The base of a concrete mixer's drum is only 1.5 mm steel, and the hub bolted under it puts in a large tilting moment. We want a reinforcement inside the drum that spreads this load.

Measured from the drum's axis, the base is flat to 93 mm radius, then rises outward at 10°, with a 20 mm bend radius on its inside. The hub's flange below is 180 mm across. Its 78 mm register comes up through the base, and eight M8 bolts on a 160 mm circle enter from inside the drum, with their heads on your part. Mixing blades are bolted to the base from 155 mm radius outward.

The load is 680 N·m, whose direction moves round the base as the drum turns, plus 2,350 N. Wet gravel scours everything in there. 3,000 a year.

A dished ring that lies flat on the base can be welded to it and clamped under the hub's bolts. I make it from 4 mm S235. For the same width it is (4/1.5)³ = 19 times as stiff as the base.

It reaches 130 mm radius, clear of the blades. The line load from a moment falls with the square of the radius, so at 130 mm the thin sheet sees (90/130)² = 48 % of what it would at the hub's edge.

The underside follows the base: flat, a 20 mm bend, then the 10° slope. Spinning over a former gives this shape with simple tooling. The centre hole is 78.4 mm, 0.2 mm clear of the register all round. The eight 9 mm bolt holes are drilled after forming, so that they stay round and in place.

The model, in FreeCAD:

```python
"""Base doubler. z runs up the drum's axis from the mixer's tilt axis, 288.5 mm above the inside of the base."""

import FreeCAD as App
import Part
from FreeCAD import Vector
from math import cos, radians, sin, tan

m8_clear = 9
base_z = -288.5
base_r = 93
base_slope = 10
base_bend, doubler_t, doubler_r = 20, 4, 130  # spreads the hub's load into the base
hub_pcr = 80
hub_bolts = 8
register_d = 78
base_hole_d = register_d + 0.4


def base_height(r):
    return base_z + (r - base_r) * tan(radians(base_slope))


slope, top = radians(base_slope), base_z + doubler_t
bend_r = base_r - base_bend * tan(slope / 2)  # where the flat runs into the bend


def bend_middle(radius):
    """Halfway round a bend of this radius."""
    return Vector(bend_r + radius * sin(slope / 2), 0, base_z + base_bend - radius * cos(slope / 2))


def bend_end(radius):
    """Where a bend of this radius runs into the slope."""
    return Vector(bend_r + radius * sin(slope), 0, base_z + base_bend - radius * cos(slope))


lower_inner = Vector(base_hole_d / 2, 0, base_z)
lower_bend = Vector(bend_r, 0, base_z)
lower_outer = Vector(doubler_r, 0, base_height(doubler_r))
# The doubler's upper face.
upper_outer = lower_outer + Vector(-doubler_t * sin(slope), 0, doubler_t * cos(slope))
upper_bend = Vector(bend_r, 0, top)
upper_inner = Vector(base_hole_d / 2, 0, top)

profile = Part.Wire([
    Part.LineSegment(lower_inner, lower_bend).toShape(),
    Part.Arc(lower_bend, bend_middle(base_bend), bend_end(base_bend)).toShape(),
    Part.LineSegment(bend_end(base_bend), lower_outer).toShape(),
    Part.LineSegment(lower_outer, upper_outer).toShape(),
    Part.LineSegment(upper_outer, bend_end(base_bend - doubler_t)).toShape(),
    Part.Arc(
        bend_end(base_bend - doubler_t), bend_middle(base_bend - doubler_t), upper_bend
    ).toShape(),
    Part.LineSegment(upper_bend, upper_inner).toShape(),
    Part.LineSegment(upper_inner, lower_inner).toShape(),
])
doubler = Part.Face(profile).revolve(Vector(0, 0, 0), Vector(0, 0, 1), 360)

holes = []
for i in range(hub_bolts):
    angle = radians(i * 360 / hub_bolts)
    position = Vector(hub_pcr * cos(angle), hub_pcr * sin(angle), base_z - 1)
    holes.append(Part.makeCylinder(m8_clear / 2, doubler_t + 2, position))
doubler = doubler.cut(holes)

result = doubler
Part.show(result)
```
